- Hanging handle of a small drawer. Three fingers swing it out by 90 degrees and pull with up to 150 N.
- It turns in two fixed eyes at 100 mm centres, each with a 5.6 bore and 4 wide. Their common axis lies 5.5 in front of the drawer's face.
- The eyes are slipped on from the ends before they are fixed to the drawer; afterwards the handle must stay captive.
- Let go, it falls back onto a stud whose dome stands 2.5 off the drawer's face, 26.25 below the axis.
- On the lowest drawers, the face ends 42 below the axis.
- It should look like old ironwork and have no sharp edges.
- 1,000 a year, at a low price each.

Square bars with round pivots would take long to forge by hand. Investment casting in steel gives both at once, and 1,000 a year justify the wax die. Casting wants an even section, so legs and bar are all 7.5 x 6 mm, with edges eased 1 mm. Tumbling and blackening give the old look.

Round 5 mm pivots point outward, 109 over their ends. They turn with 0.6 mm of play and stand 2.5 mm past the eyes. The 95 mm body fits between the eyes with 0.5 mm on each side, so its shoulders keep it captive.

The legs are 80 mm apart inside, room for three fingers. The bar hangs 30 below the axis, which leaves 12 mm of face under it on the lowest drawers. Its middle meets the stud, and being 6 thick it then hangs plumb: 5.5 − 3 = 2.5.

At 150 N the bar sees 150 x 100 / 4 = 3,750 N mm, about 70 MPa.

CAD program (CadQuery, mm):

```python
"""Bail. Its pivots lie on the x axis, and it hangs toward -y."""

import cadquery as cq

BAIL_W, BAIL_DROP, BAIL_BAR, BAIL_T, BAIL_R = 95, 30, 7.5, 6, 1
PIVOT_D = 5
PIVOT_SPAN = 109

bail = (
    cq.Workplane("YZ")
    .moveTo(0, -BAIL_T / 2)
    .threePointArc((BAIL_T / 2, 0), (0, BAIL_T / 2))
    .lineTo(-BAIL_DROP, BAIL_T / 2)
    .lineTo(-BAIL_DROP, -BAIL_T / 2)
    .close()
    .extrude(BAIL_W / 2, both=True)
    .cut(cq.Workplane().box(BAIL_W - 2 * BAIL_BAR, 2 * (BAIL_DROP - BAIL_BAR), 2 * BAIL_T))
    .edges()
    .filter(lambda e: abs(e.Center().y) > 0.1)
    .fillet(BAIL_R)
)

pivot = (
    cq.Workplane("YZ", origin=(PIVOT_SPAN / 2, 0, 0))
    .circle(PIVOT_D / 2)
    .extrude((BAIL_W - BAIL_BAR - PIVOT_SPAN) / 2)
    .faces(">X")
    .edges()
    .fillet(BAIL_R)
)

result = bail.union(pivot).union(pivot.mirror("YZ"))
```
